Short posts carry the rails of a plate-cutting gantry. Each post is built up from two equal pieces that meet on its vertical mid-plane; please design that piece. We need 2,160 a year.

The post stands centred on a 220 x 240 mm foot plate and is closed by a 230 x 250 mm cap plate, both welded to it. The distance between the two plates is 219 mm. Under the cap, M12 nuts sit at 95 mm one way and 105 mm the other from the post's axis, and a spanner must reach them, so keep the post within 165 mm square.

The worst load is a jammed gantry: 9.6 kN sideways, 376 mm above the foot plate. The wheels add 3.5 kN downwards. The hall is dry but dusty, with hot slag about.

The sideways load rules: 9.6 kN x 376 mm = 3.6 kN m at the foot. Two flat pieces would leave an open post that twists. A channel set with its open side towards its twin closes into a box with only two straight seams.

I take a channel 150 wide, 75 high and 6 thick in S235. Two make a 150 mm square box with a section modulus of about 160,000 mm³, so the stress is 23 MPa. The 3.5 kN from the wheels hardly counts. At 150 mm the post keeps inside the 165 limit, and the nuts stay free for a spanner.

The piece is sawn square to 219 mm and needs no other work. Both ends then bear flat on their plates for welding, and paint protects the outside.

The model, in OpenSCAD:

```openscad
// Column half.

$fn = 96;

column = 150;
column_wall = 6;
column_h = 219;
eps = 0.01;

// Channel along x, its back on z = 0.
module channel(width, height, wall, length) {
    difference() {
        translate([0, -width / 2, 0])
            cube([length, width, height]);
        translate([-eps, wall - width / 2, wall])
            cube([length + 2 * eps, width - 2 * wall, height - wall + eps]);
    }
}

channel(column, column / 2, column_wall, column_h);
```
